The rod joins an air piston to the crossbar that swings a gripper's jaws. Datum: its rear end, z forward.
- Piston: a 22 mm seat with its shoulder at z = 0, and an M12 x 45 screw that reaches 37.5 mm into the rod. At assembly this screw must catch while the piston is still 33 mm away, and then draw it home.
- Crossbar: a 22 mm seat, 2 mm deep, with its shoulder at z = 73.5, and an M12 screw that reaches in 14.5 mm.
- Between them the rod slides 21.1 mm through a 22 mm bronze bush and an O-ring of 22 x 2.5 mm.
- Load: up to 8.4 kN of pull. With the jaws square and one finger taking everything, 7.6 kN of pull and 167 N m of bending at the bush, about z = 50.
- Air must not pass through the rod.
- 5 million strokes, greased.

Sliding in bronze and rubber calls for a hard, smooth surface, and the bending for a tough core. So the rod is 42CrMo4, turned, induction-hardened where it slides, and ground to 21.96 mm.

The shoulders fix its length at 73.5 mm. At the end of the front thread, which lies in the bush, 167 N m gives at most 176 MPa, and the pull adds 29.

The rear thread is 41.5 mm long, far more than strength needs. It takes the screw's whole 37.5 mm, so the screw can catch 4.5 mm of thread while the piston still stands 33 mm off. The front thread is 18 mm. Between the two drill points about 4 mm of solid steel remains, which keeps the air in.

The rear end tapers over 2 mm at 20°, so that it enters bush and seal without cutting them. The front edge has a 0.5 mm chamfer for the corner of the crossbar's seat.

CAD program (CadQuery, mm):

```python
"""Piston rod."""

import math
import cadquery as cq

THREADS = {12: (1.75, 10.2)}  # pitch, tap drill
DRILL_POINT = 140
MOUTH = 0.4  # lead-in chamfers
ROOT_R = 0.5  # in the seats of hardened pieces
ROD_D, ROD_PLAY, ROD_REAR, ROD_LEAD, ROD_LEAD_ANGLE = 22, 0.04, 12, 2, 20
ROD_REAR_THREAD, ROD_FRONT_THREAD = (12, 41.5, 44.5), (12, 18, 21)
BAR_DEPTH = 92.5
BAR_T = 18
BAR_SEAT_DEPTH = 2
ROD_FRONT = BAR_DEPTH - BAR_T / 2 + BAR_SEAT_DEPTH
ROD_L = ROD_FRONT - ROD_REAR


def tan(degrees):
    return math.tan(math.radians(degrees))


def tapped(size, length, drilled):
    """A tapped hole down from z = 0, with a chamfered mouth and the drill's point."""
    r, drill_r = size / 2, THREADS[size][1] / 2
    return (
        cq.Workplane("XZ")
        .polyline([
            (0, 0),
            (r + MOUTH, 0),
            (r, -MOUTH),
            (r, -length),
            (drill_r, -length),
            (drill_r, -drilled),
            (0, -drilled - drill_r / tan(DRILL_POINT / 2)),
        ])
        .close()
        .revolve(360, (0, 0), (0, 1))
    )


r, lead = (ROD_D - ROD_PLAY) / 2, ROD_LEAD * tan(ROD_LEAD_ANGLE)
rod = (
    cq.Workplane("XZ")
    .polyline([(0, 0), (r - lead, 0), (r, ROD_LEAD), (r, ROD_L - ROOT_R), (r - ROOT_R, ROD_L), (0, ROD_L)])
    .close()
    .revolve(360, (0, 0), (0, 1))
    .cut(tapped(*ROD_REAR_THREAD).mirror("XY"))
    .cut(tapped(*ROD_FRONT_THREAD).translate((0, 0, ROD_L)))
)

result = rod
```
